The plate that carries a robot's cameras and face nods on a servo with a disc at each end. A bracket at each end joins disc and plate; both are to be the same part. The datum is the servo's middle on its axis, x along the axis, y rearward, z up.

- Disc face: x = 25, 26 mm across, M2.5 threads on a 22 mm circle, four at 90°.
- Plate: rear face at y = −60; holes for M2.5 at x = 5.5 and 14, z = 0, with screws from the front.
- The bracket keeps to its own half, x above 0.
- Servo case: reaches x = 22, and its corners sweep 48 mm round the axis.
- Load: 3.6 Nm about the axis.
- 10 a year.

Two flat faces at a right angle call for a bent strip. It is laser cut from 2.5 mm 5052-H32, which bends without cracking at an inside radius of one thickness.

One leg lies on the disc and ends in a 32 mm round eye, which leaves about 3.5 mm of metal outside the screw holes. The leg is 28 mm wide. Even if one bracket took the whole 3.6 Nm, that gives 3,600 / (2.5 × 28²/6) = 11 MPa. Past the bend the same moment twists the foot, which is the weaker place: 3,600 × (3 + 1.8 × 2.5/28) / (28 × 2.5²) = 65 MPa in shear. 5052-H32 yields at 160 MPa or more in tension, so at about 160/√3 = 92 in shear, and the foot holds.

The foot lies behind the plate, its inner face 57.5 mm from the axis, so the servo's corners pass with more than 9 mm to spare. It has two M2.5 threads, which saves loose nuts in a tight head. It ends at x = 0.5. Turned half round, the same part fits the other end, and 1 mm stays between the two feet.

CAD program (build123d, mm):

```python
"""Head bracket. One of the two bent angles on the pitch servo's horn and idler; the origin is on that axis."""

import math
from build123d import *

CLEAR = {2: 2.4, 2.5: 2.9, 3: 3.4, 4: 4.5, 5: 5.5, 6: 6.6, 8: 9}
SQUARE_ANGLES = [0, 90, 180, 270]
SERVO = (58.5, 33.5, 44, 13.75)  # neck servo, with case and horn of the XM540 size: length, width, height, end to axis
SERVO_HORN_T = 3
SERVO_PCD = 22
BRACKET_T, BRACKET_W, BRACKET_EYE, BRACKET_Y, BRACKET_END, BRACKET_SCREWS = 2.5, 28, 32, 60, 0.5, (5.5, 14)
DOWN = (Align.CENTER, Align.CENTER, Align.MAX)
X, Y, Z = Vector(1, 0, 0), Vector(0, 1, 0), Vector(0, 0, 1)


def spot(point, way, across=None):
    """A place at the point, whose z points this way."""
    return Plane(point, x_dir=across, z_dir=way).location


def circle_of(pcd, angles, z=0, way=Z):
    return [spot((pcd / 2 * math.cos(math.radians(a)), pcd / 2 * math.sin(math.radians(a)), z), way) for a in angles]


def holes(places, d, depth):
    """Holes that go in against each place's z."""
    with Locations(*places):
        Cylinder(d / 2, depth, align=DOWN, mode=Mode.SUBTRACT)


def horn_screws(z, way):
    return circle_of(SERVO_PCD, SQUARE_ANGLES, z, way)


inner, t = SERVO[2] / 2 + SERVO_HORN_T, BRACKET_T
with BuildPart() as bracket:
    with BuildSketch(Plane.XY.offset(-BRACKET_EYE / 2)):
        RectangleRounded(2 * (inner + t), 2 * BRACKET_Y, 2 * t)
        RectangleRounded(2 * inner, 2 * (BRACKET_Y - t), t, mode=Mode.SUBTRACT)
    extrude(amount=BRACKET_EYE)
    with BuildSketch(Plane.YZ.offset(BRACKET_END)):
        Circle(BRACKET_EYE / 2)
        Rectangle(BRACKET_Y, BRACKET_W, align=(Align.MAX, Align.CENTER))
    extrude(amount=inner + t, mode=Mode.INTERSECT)
    holes([spot((inner + t, 0, 0), X, -Z) * p for p in horn_screws(0, Z)], CLEAR[2.5], t)
    holes([spot((x, -BRACKET_Y, 0), -Y) for x in BRACKET_SCREWS], 2.5, t)

result = bracket.part
```
